Ten times a year we need the flexible layer that lets a piezo actuator turn a tiny camera through a short push link. It is bonded between pairs of stiff plates, 3.1 mm high, that together reach from 1.0 mm left to 2.65 mm right of the first hinge axis; the second axis is 1.0 mm to the right of the first, and 0.2 mm lies bare at each. The actuator's tip, 0.3 mm thick and 0.7 mm high, passes through at mid-height 0.55 mm left of the first axis, and two camera rods end against the layer's front face 2.25 mm to the right of it; the first hinge bends less than 7°, the second up to 33°, and the link is pushed end on with up to 0.086 N.

Thickness is the real choice, and two limits close in on it. Bending 33° over 0.2 mm strains the surface by (t/2) x 0.58/0.2, so thin is good: 0.008 mm gives 1.2%. Buckling under the push wants it thick: π²EI/L² for a strip 3.1 mm high and 0.008 mm thick is about 0.09 N at 2.8 GPa, just above the 0.086 N load. At 0.006 mm it would fall to 0.04 N and fold.

PET film takes that strain repeatedly and cuts cleanly by laser. One continuous piece, 3.65 x 3.1 mm, serves both hinges. Their spacing is set by the gaps between the plates, so these gaps are cut beforehand in whole sheets, which are laid up with the film on pins and cut free only after bonding.

A slot of 0.32 x 0.72 mm lets the actuator's tip through with 0.02 mm for glue. There are no holes for the camera rods: they stop against the film, with the plate behind it taking the push.

The part in FreeCAD (millimetres):

```python
"""Link film, from its front face (z = 0) to the rear.

x runs to the right, with the first hinge axis at x = 1.5; y runs up from mid-height.
Names that end in _y are places along x.
"""

import FreeCAD as App
import Part
from FreeCAD import Vector

film_t = 0.008
glue_gap = 0.02                     # across a glued slot
bender_y = 0.95
bender_t = 0.3
bender_tip_h = 0.7
hinge_h, output_y = 3.1, 4.15
tip_plate_y = 0.5


def span(xs, ys):
    """A film-thick plate between two x and two y."""
    return Part.makeBox(xs[1] - xs[0], ys[1] - ys[0], film_t, Vector(xs[0], ys[0], 0))


def about(size, centre=0):
    return (centre - size / 2, centre + size / 2)


def tip_slot():
    return span(about(bender_t + glue_gap, bender_y), about(bender_tip_h + glue_gap))


film = span((tip_plate_y, output_y), about(hinge_h))
result = film.cut(tip_slot())

Part.show(result)
```
